One servo opens and closes a gripper by moving a toothed rack up and down. Design the gear on the servo's shaft.

Depths in mm along the shaft, from the rack's front face:

- Rack: module 1, 25° pressure angle, from 0 to 12. Its teeth are 0.2 thinner than standard, which gives the pair all its backlash. Its pitch line is 8.5 from the shaft's axis. On the other side, a plain wall moves past at 10.2.
- Servo: a 25-tooth spline, 5.9 across, from 12.4 to 15.8, with an M3 thread in its end. Its fixed collar begins at 16.2.
- A fixed wall begins at 15.5, with a 14 mm hole round the shaft.

The rack needs 60 N for seconds at a time; a stalled servo gives 117 N. The gear must come off from the front. One a year, used dry and unlubricated, with no budget for moulds.

A pitch line at 8.5 mm and module 1 fix 17 teeth. Their tips reach 9.5 mm, 0.7 mm short of the plain wall. The teeth take the rack's full 12 mm width: with a form factor of 0.36, 60 N gives about 14 MPa at the root, and a stall 27 MPa. Solid PETG can bear that, so the gear is printed upright in 0.1 mm layers.

The spline starts behind the rack, so an 11 mm hub carries on to 15.8 mm. It reaches 0.3 mm into the 14 mm hole and stops 0.4 mm before the servo's collar. The wall round the spline is 2.5 mm.

The seat is 3.4 mm deep, broached to the 25 teeth, with a small cone at its mouth to lead the shaft in. A 3.2 mm hole runs right through, so one M3 screw from the front holds the gear.

The model, in CadQuery:

```python
"""Rack pinion."""

import math
import cadquery as cq

M3_CLEAR = 3.2
LEAD_IN = 0.4
SPLINE_D = 5.9
SPLINE_L = 3.4
SPLINE_TEETH, SPLINE_ROOT, PINION_HUB = 25, 5.4, (11, 3.8)
PRESSURE_ANGLE = 25
MODULE = 1
PINION_TEETH = 17
RACK_T = 12
RACK_PINION_L = RACK_T + PINION_HUB[1]


def polar(radius, angle):
    return (radius * math.cos(math.radians(angle)), radius * math.sin(math.radians(angle)))


def gear_outline(teeth, module):
    """Involute teeth with round roots, cut square to the axis, with a tooth on +X."""
    pressure = math.radians(PRESSURE_ANGLE)
    pitch = module * teeth / 2
    base, tip, root = pitch * math.cos(pressure), pitch + module, pitch - 1.25 * module
    foot = max(base, root + 0.4 * module)
    involute = lambda a: math.tan(a) - a
    half = lambda r: math.degrees(math.pi / 2 / teeth + involute(pressure) - involute(math.acos(min(base / r, 1))))
    radii = [foot + (tip - foot) * k / 6 for k in range(7)]
    step = 360 / teeth
    gear = cq.Workplane("XY").moveTo(*polar(foot, -half(foot)))
    for k in range(teeth):
        at = step * k
        rise, fall = ([polar(r, at + side * half(r)) for r in radii] for side in (-1, 1))
        gear = (
            gear.spline(rise[1:], includeCurrent=True)
            .lineTo(*fall[-1])
            .spline(fall[-2::-1], includeCurrent=True)
            .threePointArc(polar(root, at + step / 2), polar(foot, at + step - half(foot)))
        )
    return gear.close()


SPLINE = [polar((SPLINE_D, SPLINE_ROOT)[k % 2] / 2, 180 * k / SPLINE_TEETH) for k in range(2 * SPLINE_TEETH)]


def spline_seat(pinion, top):
    """In the top of a pinion: broached to the servo's spline, and held on it by the horn screw."""
    broach = cq.Workplane("XY", origin=(0, 0, top - SPLINE_L)).polyline(SPLINE).close().extrude(SPLINE_L)
    lead_in = cq.Solid.makeCone(
        SPLINE_ROOT / 2 - 0.1, SPLINE_ROOT / 2 - 0.1 + LEAD_IN, LEAD_IN, pnt=cq.Vector(0, 0, top - LEAD_IN)
    )
    return pinion.cut(broach).cut(cq.Workplane(obj=lead_in)).faces(">Z").workplane(origin=(0, 0, top)).hole(M3_CLEAR)


def make_rack_pinion():
    pinion = (
        gear_outline(PINION_TEETH, MODULE)
        .extrude(RACK_T)
        .faces(">Z")
        .workplane(origin=(0, 0, RACK_T))
        .circle(PINION_HUB[0] / 2)
        .extrude(PINION_HUB[1])
    )
    return spline_seat(pinion, RACK_PINION_L)


result = make_rack_pinion()
```
